A foam hatch on a model aircraft tips down at its rear and must snap shut on a sprung bolt; this piece, carried by the hatch, is what the bolt holds. Take its face on the hatch as x = 0, aft positive, and z = 0 at 0.4 mm below the bolt's underside. The bolt's nose is 4 mm wide and 4 mm high, with its tip at x = 5; its upper front edge slopes at 20° from the vertical, and it can retreat 5 mm. The latch housing's sill begins at x = 10. The notch in the hatch is 14.1 mm wide and its roof is at z = 4.9. Suction lifts the hatch with about 5 N. The hatch is located only by a loose tongue and plug far forward, so it may come down a millimetre or two out of place. 6,000 a year.

The hatch has to close by a push even when it sits badly, so the ramp decides the shape. It slopes at 20° from the vertical like the bolt, and starts 3.4 mm ahead of the bolt's tip, which makes it about 16 mm tall. Each millimetre of push moves the bolt only 0.36 mm, so the push stays light.

Once shut, the bolt lies in a slot 8.8 mm wide between two cheeks, with 0.4 mm of play under it and 2.5 mm of overlap. The aft face at x = 7.5 stays 2.5 mm clear of the sill. Sideways the slot leaves the bolt 2.4 mm on each side, because the hatch may come down 2 mm to one side. A slot of 5.6 mm would leave only 0.8 mm: such a hatch would set a cheek before the bolt and stay unlatched. The wide slot makes the block 12 mm wide, and the flange still stands out 1 mm on each side of it.

A flange 14 mm wide and 21 mm tall spreads the 5 N over the foam. The piece is injection moulded in ABS, which glues well. The block behind the ramp is cored from the glue face to walls of about 1.6 mm. Slot and ramp face aft, so the mould opens along x without slides.

CAD program (CadQuery, mm):

```python
"""Canopy catch. x runs aft from its glued face; z = 0 is the slot's floor, 0.4 under the bolt, which lies between two cheeks. Its long ramp starts well ahead of the bolt."""

import math
import cadquery as cq

PLASTIC_DRAFT = 1
CATCH_L = 7.5
CATCH_W = 12
CATCH_FLANGE = 14
CATCH_WALL = 1.6
CATCH_PLAY = 0.4
CATCH_RAMP, CATCH_LAND = 20, 0.6  # from the vertical, on catch and bolt
CATCH_H = CATCH_LAND + (CATCH_L - CATCH_WALL) / math.tan(math.radians(CATCH_RAMP))
BOLT_W = 4
BOLT_NOSE_H = 4


def room(plane, y0, y1, width, depth, draft=PLASTIC_DRAFT):
    """A pocket with draft, from its outline at the mouth."""
    return cq.Workplane(plane).center(0, (y0 + y1) / 2).rect(width, y1 - y0).extrude(depth, taper=draft)


def catch_hollow():
    """Cored out from the front, behind its ramp."""
    slope, half = math.tan(math.radians(CATCH_RAMP)), CATCH_W / 2 - CATCH_WALL
    deep = CATCH_L - CATCH_WALL - 0.4
    return (
        cq.Workplane("XZ")
        .polyline([(-1, -CATCH_WALL), (deep, -CATCH_WALL), (-1, -CATCH_WALL - (deep + 1) / slope)])
        .close()
        .extrude(half, both=True)
        .intersect(room("YZ", 2 - CATCH_H, -CATCH_WALL - 0.1, 2 * half, CATCH_L))
    )


top, gap = BOLT_NOSE_H + CATCH_PLAY, BOLT_W / 2 + 2.4  # the hatch may come down 2 mm to one side

# seen from the tail, with its local y downwards
aft = cq.Plane(origin=(CATCH_L, 0, 0), xDir=(0, 1, 0), normal=(-1, 0, 0))

flange = (
    cq.Workplane("YZ")
    .center(0, (top - CATCH_H) / 2)
    .rect(CATCH_FLANGE, top + CATCH_H)
    .extrude(CATCH_WALL)
    .edges("|X")
    .fillet(1)
)

catch = (
    cq.Workplane("XZ")
    .polyline([(0, -CATCH_H), (CATCH_WALL, -CATCH_H), (CATCH_L, -CATCH_LAND), (CATCH_L, top), (0, top)])
    .close()
    .extrude(CATCH_FLANGE / 2, both=True)
    .intersect(room("YZ", -CATCH_H - 1, top - 0.1, CATCH_W, CATCH_L + 1))
    .cut(room(aft, -top - 1, 0, 2 * gap, CATCH_L - CATCH_WALL, draft=0.7))
    .union(flange)
    .cut(catch_hollow())
)

result = catch
```
